Please design the safety catch for a hand lever that locks a drone's folding arm. The lever holds itself shut; the catch only stops it from shaking open, and carries no working load. Yearly need: 2,000.

Origin at the catch's 4 mm pin, x along the lever toward its tip, y away from the arm. The keeper is a 4 mm screw shank across the arm, at (24.1, -12.9) with the lever shut. It crosses a slot 8 mm wide, whose bottom lies 5.5 mm below the screw's centre.

The catch sits in a slot of the lever 6.4 mm wide. The slot's floor is at y = 8.5, but at y = 1.8 for x below -8. The lever ends at x = 20.

A coil spring 4 mm across stands at x = 14 and pushes toward the arm. It seats on the lever at y = 10 and is 11.5 mm long when fitted, with 9.5 N. Each further millimetre adds 2.9 N.

A gloved finger must release it, and should find it at once.

With no working load, a flat profile is enough: 6 mm 6061 plate, cut by laser, with the pin bore and spring pocket drilled in a jig. It runs with 0.2 mm a side in the lever and 1 mm a side in the keeper's slot. Red anodising makes it easy to find.

The hook's face stands 29.9 mm from the pin, 0.6 mm beyond the keeper, and reaches 3 mm past the keeper's centre line. Turning the catch 11 degrees lifts it clear.

The spring sits in a 4.5 mm pocket about 2.5 mm deep, so it cannot walk off the edge. The finger tab runs 41 mm out, well past the lever's tip. Lifting the catch 11 degrees presses the spring 2.7 mm further, to 17 N. The spring's 14 mm arm against the tab's length keeps the release near 6 N.

A short tail behind the pin meets the slot's shallow floor after about 4 degrees. This stops the spring from pushing the hook too far when the lever is open.

CAD program (OpenSCAD, mm):

```openscad
// Catch.

$fn = 96;

RING_U = 165;
KEEPER_V = 48;
LEVER_PIVOT = [33, 56];
ROD_PIVOT = [58, 57];
OFF_CENTRE = -3;
LEVER_TAIL_BACK = 15;
CATCH_PIVOT = [108, 6.5];
CATCH_BORE = 4.1;
CATCH_T = 6;
CATCH_PLAN = [[-9.3, -3.8], [-8.1, -6, 0.8], [5, -4.5, 4], [14, 2.1, 3], [29.9, 2.1], [29.9, -3], [31, -3], [37, 3, 3], [41, 7, 1], [39, 9.5, 1], [32, 7.5, 4], [4, 7.5, 3], [-3.4, 3, 2], [-4.4, -1]];  // along the line to the keeper
SPRING_A = 122;
SPRING_D = 4;
SPRING_SEAT = [5, 16.5];
eps = 0.01;

function xy(c) = [c[0], c[1]];
function unit(v) = v / norm(v);
function turned(v, a) = [v.x * cos(a) - v.y * sin(a), v.x * sin(a) + v.y * cos(a)];

// The points that round corner p, between the directions a (in) and b (out).
function corner(p, a, b, r) =
    let (
        bend = atan2(cross(a, b), a * b),
        reach = r * tan(abs(bend) / 2)
    )
    reach < 1e-6 ? [p] :
    let (
        centre = p + unit(b - a) * r / cos(bend / 2),
        start = p - a * reach - centre,
        steps = ceil(abs(bend) * $fn / 360)
    )
    [for (i = [0 : steps]) centre + turned(start, bend * i / steps)];

// A face through corners [x, y] or [x, y, radius].
module outline(corners) {
    n = len(corners);
    polygon([
        for (k = [0 : n - 1])
            let (
                p = xy(corners[k]),
                a = unit(p - xy(corners[(k + n - 1) % n])),
                b = unit(xy(corners[(k + 1) % n]) - p),
                r = len(corners[k]) > 2 ? corners[k][2] : 0
            )
            each corner(p, a, b, r)
    ]);
}

LOCKED_ANGLE = atan2(ROD_PIVOT.y - LEVER_PIVOT.y, ROD_PIVOT.x - LEVER_PIVOT.x) + OFF_CENTRE;
TO_KEEPER = turned([RING_U, KEEPER_V] - LEVER_PIVOT, -LOCKED_ANGLE) - CATCH_PIVOT;
CATCH_ANGLE = atan2(TO_KEEPER.y, TO_KEEPER.x);

module seat() {
    rotate(-CATCH_ANGLE)
        translate([SPRING_A - CATCH_PIVOT.x, SPRING_SEAT[0] - CATCH_PIVOT.y, 0])
            rotate([-90, 0, 0])
                cylinder(d = SPRING_D + 0.5, h = LEVER_TAIL_BACK - SPRING_SEAT[0]);
}

module catch() {
    difference() {
        linear_extrude(CATCH_T, center = true) outline(CATCH_PLAN);
        cylinder(d = CATCH_BORE, h = CATCH_T + 2 * eps, center = true);
        seat();
    }
}

catch();
```
